Please design the corner leg of a welded machine bench. Take the top face of the foot plate as datum, with the leg's axis upright on it.

- The underside of the table top lies 666 mm above the datum and rests on the leg.
- Rails 35 mm square butt against two neighbouring faces of the leg, centred on its axis. Their centre lines are 52.5 mm and 648.5 mm above the datum. On one face a 35 mm square block, also welded to the leg, fills the space under the lower rail.
- The M16 stem of a levelling foot comes up through the plate on the leg's axis. It stands 32 mm above the datum, and further when the table is set lower.

The machine weighs 265 kg. On an uneven floor it can rock onto two diagonal legs, so allow 1.3 kN straight down. It stands in a dry assembly room. We need eight legs a year.

The stem needs a hollow leg and the rails need flat faces to weld to, so I use square tube in S235: 35 mm across to match the rails, with a 3 mm wall. The 29 mm inside clears the M16 stem however far it rises.

Strength is no issue. The section is about 366 mm², so 1.3 kN gives 3.6 MPa. What the 3 mm wall does is give the welds enough metal at the rail joints.

The leg is sawn square to 666 mm and has no holes. The foot plate closes the lower end and the table top covers the upper one. It is painted after welding, together with the rest of the bench.

The model, in build123d:

```python
"""Leg.

It lies along x, with the origin on its axis at mid-length; the end at x = -333 stands on the foot plate.
"""

import math
from functools import cache
from build123d import *

TOP = 800  # working height
TOP_T = 16
TUBE, TUBE_WALL, TUBE_R = 35, 3, 5
LEG_FOOT = 118
LEG_L = TOP - TOP_T - LEG_FOOT
WAY = {"+X": Vector(1, 0, 0), "-X": Vector(-1, 0, 0), "+Y": Vector(0, 1, 0), "-Y": Vector(0, -1, 0), "+Z": Vector(0, 0, 1), "-Z": Vector(0, 0, -1)}
COUNTERBORE = {5: 9.5, 6: 13}  # M6 with a washer
MOUTH = 0.4
DRILL_POINT = 140


def facing(point, way):
    """A place whose z axis points along way."""
    return Plane(Vector(point), z_dir=WAY.get(way, way) if isinstance(way, str) else way).location


def half_section(*points):
    """The half section (r, z) of a round piece."""
    with BuildSketch(Plane.XZ) as section:
        Polygon(*points, align=None)
    return section.sketch


def cutter(holes):
    """The room that one hole takes, under z = 0."""
    r = holes.drill / 2 if holes.kind.startswith("counter") else holes.size / 2
    mouth = {"countersink": [(holes.mouth / 2, 0), (r, r - holes.mouth / 2)],
             "counterbore": [(COUNTERBORE.get(holes.size, 0) / 2, 0), (COUNTERBORE.get(holes.size, 0) / 2, -holes.sunk), (r, -holes.sunk)],
             "flat": [(r, 0)]}.get(holes.kind, [(r + MOUTH, 0), (r, -MOUTH)])
    floor = [(0, -holes.depth)]
    if holes.blind and holes.kind in ("tap", "ream"):
        pilot = holes.drill / 2
        floor = [(pilot, -holes.depth), (pilot, -holes.drill_depth), (0, -holes.drill_depth - pilot / math.tan(math.radians(DRILL_POINT / 2)))]
    with BuildPart(mode=Mode.PRIVATE) as room:
        revolve(half_section((0, 0), *mouth, (r, -holes.depth), *floor), Axis.Z)
    return room.part


def drill(table):
    """Cuts a table of holes into the piece that is being built."""
    for holes in table.values():
        room = cutter(holes)
        with Locations(*[facing(p, holes.face) for p in holes.at]):
            add(room, mode=Mode.SUBTRACT)


def square_tube(length, table):
    with BuildPart() as tube:
        with BuildSketch(Plane.YZ):
            RectangleRounded(TUBE, TUBE, TUBE_R)
            RectangleRounded(TUBE - 2 * TUBE_WALL, TUBE - 2 * TUBE_WALL, TUBE_R - TUBE_WALL, mode=Mode.SUBTRACT)
        extrude(amount=length / 2, both=True)
        drill(table)
    return tube.part


@cache
def make_leg():
    return square_tube(LEG_L, {})


result = make_leg()
```
